- Holds a spray tip on a drone's nozzle valve; the operator changes tips in the field, in gloves, without tools.
- Datum: lower end of the valve's spout, z up. The spout has an M18 × 1.5 male thread, 8 mm long, below the valve's body at z = 8.
- Under the spout lie a rubber gasket, 15 mm across and 1.7 mm thick when tight, then the tip's flange, 15 mm across and 2 mm thick.
- The tip's body is 10 mm across, ends at z = −9.7 and sprays a flat 110° fan.
- The valve's coil overhangs on one side, to 33 mm off the axis, with its underside at z = 8.5. The cap turns beneath it.
- Pressure up to 4 bar, with pesticides.
- 16,000 a year.

Liquid at 4 bar pushes on the 15 mm gasket with at most 0.4 × 177 = 71 N. The thread hardly notices, so grip and chemicals decide the design. I mould the cap in acetal, which runs smoothly on a plastic thread and stands the liquids, and tap the M18 × 1.5 afterwards.

The shoulder sits at z = −3.7, just under gasket and flange. Its 15.4 mm recess centres the tip, and a 10.6 mm opening lets the body through. The cap ends at z = −6.2, so the tip stands out 3.5 mm and the fan leaves freely.

Two wings span 52 mm for a gloved hand, with eight small ribs on the 24 mm body between them. Everything stops at z = 7. That leaves 1 mm to the valve's body and 1.5 mm under the coil.

The part in build123d (millimetres):

```python
"""Nozzle cap. Origin at the spout's end; it draws the tip and its gasket up to it. Its wings turn under the valve's coil."""

from math import radians, tan
from build123d import *

DRAFT = 1
SPOUT_THREAD = 18
CAP_THREAD = 10
CAP_WING = 26
TIP_FLANGE = 15  # ISO 8169 nozzle flange
GASKET_SQUEEZED = 1.7


def slope(angle):
    return tan(radians(angle))


def outline(corners, plane=Plane.XY):
    """A polygon on a plane; a third number rounds that corner."""
    with BuildSketch() as flat:
        turn = sum(a[0] * b[1] - b[0] * a[1] for a, b in zip(corners, [*corners[1:], corners[0]]))
        Polygon(*[c[:2] for c in (corners if turn > 0 else corners[::-1])], align=None)
        for x, y, radius in (c for c in corners if len(c) == 3):
            fillet(flat.vertices().sort_by_distance((x, y, 0))[0], radius)
    return plane * flat.sketch


def panel(x0, x1, y0, y1, radius=0, plane=Plane.XY):
    """A rectangle between limits, with round corners."""
    return outline([(x, y, radius) if radius else (x, y) for x, y in ((x0, y0), (x1, y0), (x1, y1), (x0, y1))], plane)


def level(z):
    return Plane.XY.offset(z)


def boss(d, start, long, way=(0, 0, 1), draft=0, mode=Mode.ADD):
    """A round boss, d across at its start, that narrows by its draft; a negative length runs against the way."""
    plane = Plane(start, z_dir=Vector(way) * long)
    end = d / 2 - abs(long) * slope(draft)
    add(Solid.make_cone(d / 2, end, abs(long), plane) if draft else Solid.make_cylinder(d / 2, abs(long), plane), mode=mode)


def bore(d, start, long, way=(0, 0, 1), draft=0):
    boss(d, start, long, way, draft, Mode.SUBTRACT)


moulded = False

seat = -GASKET_SQUEEZED - 2
with BuildPart() as part:
    boss(24, (0, 0, 7), seat - 9.5, draft=DRAFT)
    extrude(panel(-CAP_WING, CAP_WING, -2, 2, 0, level(7)), seat - 9.5, taper=2)
    with PolarLocations(11.5, 8, 22.5):
        boss(3, (0, 0, 7), seat - 8, draft=DRAFT)
    bore(TIP_FLANGE + 0.4, (0, 0, seat), 7 - seat, draft=-DRAFT)
    if not moulded:
        bore(SPOUT_THREAD, (0, 0, 7), -CAP_THREAD)
    bore(10.6, (0, 0, seat), -3, draft=DRAFT)

result = part.part
```
